This piece closes the open end of a small motor's drawn can and supplies five poles that reach back between the can's own five. The datum is the can's rim plane; angles are from the terminals. The can has a Ø14 bore, is 5 mm deep with a 0.5 mm floor, and its poles stand at 9° and every 72° round a Ø7.6 rotor, tapering from 3 to 0.9 mm.

A coil former with a Ø9.6 bore, its edge chamfered 0.3 mm to clear the knees of the poles, ends 0.5 mm below the rim. Its terminal block, 4.6 mm wide, rises to the rim from 6.2 mm off the axis outward. Opposite it, the can's wall has a window 2.8 mm wide. Two of these pieces meet face to face at the rim plane, one turned over about the terminal line, and must fix each other's angle. A year's need is 60,000.

The piece carries flux from the can's wall to the rotor, so it is 0.5 mm low-carbon steel with a close joint: Ø13.96 in the Ø14 bore. A progressive die makes it flat and bends up five claws.

The claws stand midway between the can's, 36° from each neighbour, round the same Ø8 bore. At 3.8 mm high they stop 0.7 mm above the can's floor, which steers the flux through the rotor.

A slot 4.7 mm wide fits over the terminal block and keys the yoke to its coil; a 1.9 mm tab on the other side reaches into the can's window. A Ø0.6 dowel, half-sheared 0.3 mm out of the back at 72° from the terminals, has a Ø0.64 hole as its mirror image at -72°. When two yokes meet back to back, each dowel enters the other's hole.

The model, in OpenSCAD:

```openscad
// Inner yoke.

$fn = 96;
eps = 0.01;

MOTOR_D = 15;
YOKE_T = 0.5;
CAN_BORE_D = MOTOR_D - 2 * YOKE_T;
TERMINAL_W = 4.6;
TERMINAL_NOTCH_W = TERMINAL_W + 0.1;
TERMINAL_ROOT_R = 6.2;
STATOR_BORE_D = 8;
CLAWS = 5;
STEP_ANGLE = 360 / (4 * CLAWS);
CLAW_ROOT_W = 3;
CLAW_TIP_W = 0.9;
CLAW_H = 3.8;
CLAW_BEND_R = 0.4;
CLAW_RELIEF_D = 10.6;
CAN_CLAW_ANGLE = STEP_ANGLE / 2;  // turned over, the rear phase stands one step off the front one
YOKE_CLAW_ANGLE = -(CAN_CLAW_ANGLE + 180 / CLAWS);  // as the yoke lies, claws up
YOKE_D = CAN_BORE_D - 0.04;  // a close joint for the flux; the notched rim gives if it is tight
YOKE_TAB_W = 1.9;
YOKE_TAB_R = 7.4;
PILOT_PLAY = 0.04;
// half-sheared from each inner yoke into a hole of the other
DOWEL_D = 0.6;
DOWEL_H = 0.3;
DOWEL_R = 6.14;
DOWEL_ANGLE = 72;

// One tapered pole claw on +x, bent up from the edge of the relief hole.
module claw() {
    knee_h = YOKE_T + CLAW_BEND_R;
    intersection() {
        rotate([90, 0, 0])
            linear_extrude(CLAW_ROOT_W, center = true)
                intersection() {
                    translate([STATOR_BORE_D / 2, 0])
                        square([CLAW_RELIEF_D / 2 - STATOR_BORE_D / 2 + 0.2, CLAW_H]);
                    translate([STATOR_BORE_D / 2 + knee_h, knee_h])
                        difference() {
                            offset(r = knee_h) square(CLAW_H);
                            offset(r = CLAW_BEND_R) square(CLAW_H + 2 * knee_h);
                        }
                }
        rotate([90, 0, 90])
            linear_extrude(MOTOR_D / 2)
                polygon([
                    [-CLAW_ROOT_W / 2, 0], [CLAW_ROOT_W / 2, 0],
                    [CLAW_ROOT_W / 2, knee_h], [CLAW_TIP_W / 2, CLAW_H],
                    [-CLAW_TIP_W / 2, CLAW_H], [-CLAW_ROOT_W / 2, knee_h]
                ]);
    }
}

module sheet() {
    linear_extrude(YOKE_T)
        difference() {
            union() {
                circle(d = YOKE_D);
                translate([-YOKE_TAB_R, -YOKE_TAB_W / 2])
                    square([YOKE_TAB_R, YOKE_TAB_W]);
            }
            circle(d = CLAW_RELIEF_D);
            translate([TERMINAL_ROOT_R - 0.05, -TERMINAL_NOTCH_W / 2])
                square([MOTOR_D, TERMINAL_NOTCH_W]);
            rotate(-DOWEL_ANGLE)
                translate([DOWEL_R, 0])
                    circle(d = DOWEL_D + PILOT_PLAY);
        }
}

// A peg pushed out of a sheet's underside, and the pit that it leaves on top.
module half_shear(diameter, height, sheet_t, at, angle) {
    difference() {
        children();
        rotate(angle)
            translate([at, 0, sheet_t - height])
                cylinder(d = diameter, h = height + eps);
    }
    rotate(angle)
        translate([at, 0, -height])
            cylinder(d = diameter, h = height + eps);
}

union() {
    half_shear(DOWEL_D, DOWEL_H, YOKE_T, DOWEL_R, DOWEL_ANGLE)
        sheet();
    for (i = [0 : CLAWS - 1])
        rotate(YOKE_CLAW_ANGLE + i * 360 / CLAWS)
            claw();
}
```
